Four cameras look straight up at small electronic parts, and the red LEDs around them must light those parts evenly. The camera axes stand in a line at x -36, -12, 12 and 36 mm, and each lens barrel is 14 mm across. This part lies 3 mm above the LED board and under a metal cover with a 100 x 30 mm opening. M3 screws clamp the stack at x ±57, y ±16. The block below measures 136 x 46 mm. There is no load beyond the screws, the air is clean and dry, and 200 a year are wanted.

LEDs seen directly would show as bright spots on shiny solder ends, so the light has to pass through a scattering sheet, while the cameras need a clear view. I use 2 mm frosted red acrylic, cut by laser.

Each camera gets its own 15 mm square window, 1 mm wider than the lens barrel. At 24 mm spacing this leaves 9 mm bars between the windows, so light also reaches each part from its neighbours' sides. One long slot would lose those bars.

The outline is 124 x 42 mm. It keeps 3.4 mm of acrylic outside each 3.2 mm screw hole, and the cover hides that border.

The model, in OpenSCAD:

```openscad
// Diffuser.

$fn = 96;

eps = 0.01;

NOZZLE_PITCH = 24;
NOZZLE_X = [for (k = [0:3]) (k - 1.5) * NOZZLE_PITCH];
LIGHT_SIZE = [124, 42];
LIGHT_WINDOW = 15;
LIGHT_HOLES = [for (x = [-57, 57], y = [-16, 16]) [x, y]];

t = 2;

module rounded_rectangle(size, r) {
    offset(r) offset(delta = -r) square(size, center = true);
}

difference() {
    linear_extrude(t) rounded_rectangle(LIGHT_SIZE, 2);

    for (x = NOZZLE_X)
        translate([x, 0, -eps])
            linear_extrude(t + 2 * eps)
                rounded_rectangle([LIGHT_WINDOW, LIGHT_WINDOW], 2);

    for (p = LIGHT_HOLES)
        translate([p[0], p[1], -eps])
            cylinder(d = 3.2, h = t + 2 * eps);
}
```
